Jars enter a turntable over a small bridge plate, which is welded on a round bar. Your post holds the bar's rear end and also one end of two guide rails. 300 a year.

Datum: foot centre, z up. The foot stands on an 8 mm arm with a 9 mm hole, open from below. The rails are 2 × 32 mm with middles at z 95 and z 155, outer faces 8 mm from your axis toward the table; M4 screws reach 8.2 mm behind them. Queue push: 40 N on the upper rail.

Seen from above, the bar leaves 75.4° clockwise from the direction to the table. Its axis passes 1.5 mm from yours, on the side away from the table, at z 71.3, and must be settable by ±1.5 mm in height. The bar is 10 mm, with upright flats 7.9 mm apart over its last 6.5 mm, and ends 4 mm short of your axis. An M5 thread in its end takes a screw from the far side. The plate twists this end with up to 0.45 N m. Wiped daily.

The bar must slide up and down but never turn, or the plate tips. So I let its flattened end into an upright pocket, 8 mm wide and 17 mm long, whose floor lies 4 mm from the post's axis. The flats have 0.1 mm of play there.

Behind the pocket an upright slot, 5.5 mm wide with 3 mm of travel, passes the M5 screw and gives the ±1.5 mm. On the far side I mill a flat seat, 11 mm wide, for a 10 mm washer. It lies 6 mm from the axis, so 10 mm of solid metal is clamped between screw and bar.

The rest is 20 mm bright bar in stainless 304, 172 mm long, turned at its ends, milled and polished. A flat 8 mm from the axis, from the top to z 60, seats both rails on M4 threads. An M8 thread in the foot takes the bolt from below. The pocket ends at about z 80, well under the lower rail's screw.

CAD program (build123d, mm):

```python
"""Rear entry post."""

import math
from build123d import *

DISC_Z = 480  # entry height at its highest setting
RAIL_ID = 515
RAIL_T = 2
RAIL_RISES = (18, 78)  # the rails' middles above the disc
ENTRY_W = 115  # between the rails' ends: passes a 110 mm container
POST_D, POST_L, POST_CHAMFER, POST_FLAT_CHAMFER = 20, 172, 1.5, 1
POST_FLAT, POST_FLAT_L = 8, 112  # the flat for the rails: from the axis, and down from the top
POST_SINK = 5.2  # clears the rail screws' heads
POST_RAIL_THREAD, POST_RAIL_DRILL = 10, 13  # M4
POST_FOOT_THREAD, POST_FOOT_DRILL = 18, 24  # M8
ARM_T = 8
PLATE_T = 1.5
PLATE_RISE = 0.8
BAR_D, BAR_OUT = 10, 1.5  # the bar lies outboard of the posts' axes, clear of the plate's nose
BAR_SET = 3  # slots in the entry posts set the plate's height to the disc's
BAR_FLATS = 8
POCKET_IN, POCKET_L = 4, 17  # for the bar's flattened ends: the floor from the post's axis, and the length
SPOT_D, SPOT_OUT = 11, 6  # the washer's seat round the slot, from the post's axis
DECK_DROP = 85  # from the disc's face to the deck
EDGE = 0.5
TAP_DRILL = {4: 3.3, 5: 4.2, 6: 5, 8: 6.8, 12: 10.2}
CLEAR = {4: 4.5, 5: 5.5, 6: 6.6, 8: 9}  # ISO 273
DECK_Z = DISC_Z - DECK_DROP
POST_Z = DECK_Z + ARM_T
POST_R = RAIL_ID / 2 + RAIL_T + POST_FLAT
POST_RAIL_ZS = [DISC_Z + rise - POST_Z for rise in RAIL_RISES]
ENTRY_POST_Y = (ENTRY_W + POST_D) / 2
ENTRY_POST_ANGLE = math.degrees(math.asin(ENTRY_POST_Y / POST_R))
ENTRY_ANGLES = (180 + ENTRY_POST_ANGLE, 180 - ENTRY_POST_ANGLE)  # front, rear
BAR_Z = DISC_Z + PLATE_RISE - PLATE_T - BAR_D / 2
UP = (Align.CENTER, Align.CENTER, Align.MIN)


def polar(radius, angle):
    return radius * math.cos(math.radians(angle)), radius * math.sin(math.radians(angle))


def tapped_hole(d, thread, drill, mouth):
    """What drill, tap and countersink take from a blind hole, from z = 0 downward."""
    core = TAP_DRILL[d] / 2
    with BuildPart() as hole:
        with BuildSketch(Plane.XZ):
            Polygon((0, 0), (0, -drill - 0.6 * core), (core, -drill), (core, -thread), (d / 2, -thread), (d / 2, (d - mouth) / 2), (mouth / 2, 0), align=None)
        revolve(axis=Axis.Z)
    return hole.part


def make_post():
    """The flat faces -x."""
    rail_hole = tapped_hole(4, POST_RAIL_THREAD, POST_RAIL_DRILL, POST_SINK)
    foot_hole = tapped_hole(8, POST_FOOT_THREAD, POST_FOOT_DRILL, CLEAR[8])
    with BuildPart() as post:
        Cylinder(POST_D / 2, POST_L, align=UP)
        chamfer(post.edges().sort_by(Axis.Z)[-1], POST_CHAMFER)
        chamfer(post.edges().sort_by(Axis.Z)[0], EDGE)
        with Locations((-POST_FLAT, 0, POST_L)):
            Box(POST_D, POST_D, POST_FLAT_L, align=(Align.MAX, Align.CENTER, Align.MAX), mode=Mode.SUBTRACT)
        with BuildSketch(Plane.XZ), Locations((-POST_FLAT, POST_L)):  # chamfer along the flat's upper edge
            RegularPolygon(POST_FLAT_CHAMFER, 4)
        extrude(amount=POST_D, both=True, mode=Mode.SUBTRACT)
        with Locations(*[Location((-POST_FLAT, 0, z), (0, -90, 0)) for z in POST_RAIL_ZS]):
            add(rail_hole, mode=Mode.SUBTRACT)
        add(foot_hole, rotation=(180, 0, 0), mode=Mode.SUBTRACT)
    return post.part


def make_front_entry_post():
    plain = make_post()
    across = Plane(origin=(*polar(BAR_OUT, 180 - ENTRY_ANGLES[0]), BAR_Z - POST_Z), x_dir=(0, 0, 1), z_dir=(*polar(1, 90 - ENTRY_ANGLES[0]), 0))  # toward the other entry post
    with BuildPart() as post:
        add(plain)
        with BuildSketch(across.offset(POCKET_IN)):  # takes the bar's flats
            SlotOverall(POCKET_L, BAR_FLATS)
        extrude(amount=POST_D, mode=Mode.SUBTRACT)
        with BuildSketch(across.offset(-SPOT_OUT)):  # the washer's seat
            SlotCenterToCenter(BAR_SET, SPOT_D)
        extrude(amount=-POST_D, mode=Mode.SUBTRACT)
        with BuildSketch(across):
            SlotCenterToCenter(BAR_SET, CLEAR[5])
        extrude(amount=POST_D, both=True, mode=Mode.SUBTRACT)
    return post.part


front = make_front_entry_post()
with BuildPart() as post:
    mirror(front, about=Plane.XZ)

result = post.part
```
